In the emptying dock of a robot vacuum, dusty air rises through an upright tube and must turn 90° into the dust bag's chamber. Take the crossing of the two axes as datum. The tube, 36 mm outside and 32 mm bore, ends 21.2 mm below it. The chamber's ABS wall is 2.8 mm thick, with a 36.14 mm hole on the level axis and its inner face 24.4 mm from the datum. The part stays with the chamber, which is lowered onto the tube at assembly and must lift off again for repair. A foam ring, 36.2 by 32 mm and 3 mm thick, seals the tube's end and should be pressed to 2.2 mm. There is room for 30 mm beyond the tube's axis and 35 mm above the datum. The air carries hair and grit, at up to 15 kPa below the surroundings. We need 100,000 a year.

One end has to stay put and the other has to slip, so the two legs differ. The level leg is 36.04 mm across, a close fit for gluing into the 36.14 mm hole, and ends 0.1 mm short of the wall's inner face. The upright leg widens into a socket, 36.3 mm at its narrowest, that slides over the tube for 6.8 mm. A chamfer at its mouth finds the tube as the chamber comes down. The socket's shoulder lies 19 mm below the datum, which leaves the foam its 2.2 mm.

Above the shoulder the bore is 32.2 mm, slightly wider than the tube, so rising hair meets no edge. ABS glues well to the ABS wall. Suction is a minor load: 0.015 MPa × 18 / 1.9 = 0.14 MPa.

I mould it with a core in each leg. The cores meet at a mitre, and each bore tapers inward to 31.5 mm so that they draw. The mould parts on the plane of both axes, so the round outside needs no draft.

On the outside, the mitre joins only the plain legs. If it cut the socket too, the inner corner of the bend would keep just 0.6 mm of ABS beside the shoulder: (19 − 18.15) / √2. So the socket's 39.8 mm outside runs whole round that corner, under the level leg. That leaves (39.8 − 36.3) / 2 = 1.75 mm beside the shoulder, and still clears the chamber's wall by 24.4 − 2.8 − 19.9 = 1.7 mm.

CAD program (FreeCAD, mm):

```python
"""Duct elbow."""

import FreeCAD as App
import Part
from FreeCAD import Vector

RISER = (104.0, 200.0)
RISER_D = 36.0
NICHE_X = 80.0
ALONG_X = App.Rotation(Vector(1, 1, 1), 120)  # x to y, y to z, z to x


def spun(*profile, on=App.Rotation()):
    """A profile of (radius, height) points, revolved about the z axis and then turned."""
    points = [Vector(x, 0, z) for x, z in profile]
    face = Part.Face(Part.makePolygon(points + points[:1]))
    solid = face.revolve(Vector(0, 0, 0), Vector(0, 0, 1), 360)
    turn = on * App.Rotation(Vector(0, 0, 1), 197)  # the seam lies clear of the features
    return solid.transformed(App.Placement(Vector(0, 0, 0), turn).toMatrix())


def mitred(shape, normal):
    """The part of a shape on the normal's side of a plane through the origin."""
    half = Part.makeBox(160, 160, 80, Vector(-80, -80, 0))
    half.Placement = App.Placement(Vector(0, 0, 0), App.Rotation(Vector(0, 0, 1), normal))
    return shape.common(half)


def elbow_bores():
    """The upright bore and the level one, which meet at a mitre."""
    r, reach = RISER_D / 2, RISER[0] - NICHE_X + 0.3
    upright = spun((0, 20), (r - 2.3, 20), (r - 1.9, -19), (r + 0.15, -19), (r + 0.25, -26.5), (r + 1, -28), (0, -28))
    level = spun((0, 20), (r - 2.3, 20), (r - 1.85, -reach), (0, -reach), on=ALONG_X)
    return mitred(upright, Vector(1, 0, -1)), mitred(level, Vector(-1, 0, 1))


r, reach = RISER_D / 2, RISER[0] - NICHE_X + 0.3
upright = mitred(spun((0, 22), (r + 0.02, 22), (r + 0.02, -20), (0, -20)), Vector(1, 0, -1))
level = mitred(spun((0, 22), (r + 0.02, 22), (r + 0.02, -reach), (0, -reach), on=ALONG_X), Vector(-1, 0, 1))
socket = spun((0, -16.2), (r, -16.2), (r + 1.9, -18.2), (r + 1.9, -28), (0, -28))  # the socket stays whole: the mitre would thin it beside the shoulder
body = upright.fuse(level).removeSplitter().fuse(socket).removeSplitter()

result = body.cut(list(elbow_bores())).removeSplitter()
Part.show(result)
```
